Below a spraying drone hangs a carrier for its tank. Two long beams form its sides, and this part ties them together. Measure from its middle.

- The beams are 30 mm square box sections in 6061, with a 2 mm wall and outer corners rounded to 3 mm. Their inner faces stand 137 mm to each side, and the tops must be level.
- The flying part rests on plastic posts with feet 28 mm across, one at 103 mm to each side. Each is held by a 4.8 mm tapping screw from above.
- When the carrier is latched up, each post can press down with 1 kN.
- A foam pad against the tank sticks to one side face, 15 mm from the centre line.
- Directly under the part, the tank's top lies 20 mm below the centre line.
- Splashed with farm chemicals.
- 10,000 a year.

The beams are 30 mm square box, so I use the same 30 × 30 × 2 mm section. Tops come level, and one stock size serves both. The weld runs all round: a fillet up each side, where the tube meets the beam's flat face, and above and below a groove weld, because the beam's rounded edges leave a gap there that opens to 3 mm. The weld must fill it flush. The piece is sawn square to 274 mm.

Each post presses 34 mm from the beam, so 1 kN bends the tube with at most 34 N m at the weld. With its rounded corners the section modulus is 1,860 mm³, which gives 18 MPa. That is low even for 6061 softened by welding.

Two 3.8 mm holes in the top wall are pilots for the tapping screws, which cut their thread in the 2 mm wall. A 4 mm hole in the middle of the underside vents and drains the tube. The post screws plug the pilots later, so this hole is what lets water out in use. Anodising follows welding, so that it covers the joints as well.

The model, in CadQuery:

```python
"""Cross tube."""

import cadquery as cq

BOTH = (1, -1)
BEAM_Y = 152
BEAM = 30
BEAM_WALL = 2
BEAM_R = 3
CROSS_HALF = BEAM_Y - BEAM / 2
POST_Y = 103

bore = (
    cq.Workplane("YZ")
    .rect(BEAM - 2 * BEAM_WALL, BEAM - 2 * BEAM_WALL)
    .extrude(CROSS_HALF, both=True)
    .edges("|X")
    .fillet(BEAM_R - BEAM_WALL)
)

tube = (
    cq.Workplane("YZ")
    .rect(BEAM, BEAM)
    .extrude(CROSS_HALF, both=True)
    .edges("|X")
    .fillet(BEAM_R)
    .cut(bore)
)

# Holes through the top wall, then the one through the bottom wall
tube = (
    tube.copyWorkplane(cq.Workplane("XY", origin=(0, 0, BEAM / 2)))
    .pushPoints([(s * POST_Y, 0) for s in BOTH])
    .circle(3.8 / 2)
    .cutBlind(-4)
    .copyWorkplane(cq.Workplane("XY", origin=(0, 0, -BEAM / 2)))
    .circle(4 / 2)
    .cutBlind(4)
)

result = tube
```
